The gear train of a dial pressure gauge needs its front bearings held in line with those behind, in 200,000 gauges a year. Seen from the dial, in mm right and up from the pointer's axis, 1.16 mm pivots come through at (0, 0) and (14.1, -5.1), and two pillars with 3 mm shoulders and 1.9 mm necks, 0.8 mm long between the shoulder and the 2.6 mm head once staked, stand at (-10.6, -2.8) and (15.0, 0.5). The part rests on those shoulders with the dial 3 mm ahead of them, carries under 1 N from the pivots, and must leave a straight way from the front for a screwdriver to two screws with 3.2 mm heads at (±4.5, -10), which fix the finished movement.

Four points in one plane and almost no load call for a flat plate. I blank it from 0.8 mm brass, the length left to the pillar necks once their projecting ends are staked over it.

The outline is the four-sided figure through the hole centres, widened by 2.5 mm all round. That leaves 1.5 mm of metal outside the 2 mm pillar holes and 1.9 mm outside the bearings. Its lower edge passes 1.6 mm above the nearer screw head, so both screws can be driven with the movement already assembled. A plain rectangle reaching down to the screws would cover them.

The bearings are 1.2 mm, which gives the pivots 0.04 mm of play. They are drilled in a jig that locates on the pillar holes, since the pillars are what line this plate up with the bearings behind. The plate is deburred last.

The model, in FreeCAD:

```python
"""Front plate."""

import math

import FreeCAD as App
import Part
from FreeCAD import Vector

MODULE = 0.3
PINION_TEETH = 10
WHEEL_TEETH = 90
ARBOR_ANGLE = -20
PLATE_T = 0.8
PLATE_RIM = 2.5
PIVOT_HOLE = 1.2
PILLAR_HOLE = 2


def polar(radius, angle):
    a = math.radians(angle)
    return Vector(radius * math.cos(a), radius * math.sin(a), 0)


CENTRES = MODULE * (PINION_TEETH + WHEEL_TEETH) / 2
ARBOR_AT = polar(CENTRES, ARBOR_ANGLE)
PILLARS_AT = [polar(11, 195), polar(CENTRES, ARBOR_ANGLE + 22)]


def plate_outline(corners):
    outline = Part.Face(Part.makePolygon(corners + corners[:1]))
    return outline.makeOffset2D(PLATE_RIM)


corners = [PILLARS_AT[0], ARBOR_AT, PILLARS_AT[1], Vector(0, 0, 0)]

piece = plate_outline(corners).extrude(Vector(0, 0, PLATE_T))
holes = [Part.makeCylinder(PIVOT_HOLE / 2, PLATE_T, place)
         for place in (Vector(0, 0, 0), ARBOR_AT)]
holes += [Part.makeCylinder(PILLAR_HOLE / 2, PLATE_T, place)
          for place in PILLARS_AT]

result = piece.cut(holes)
Part.show(result)
```
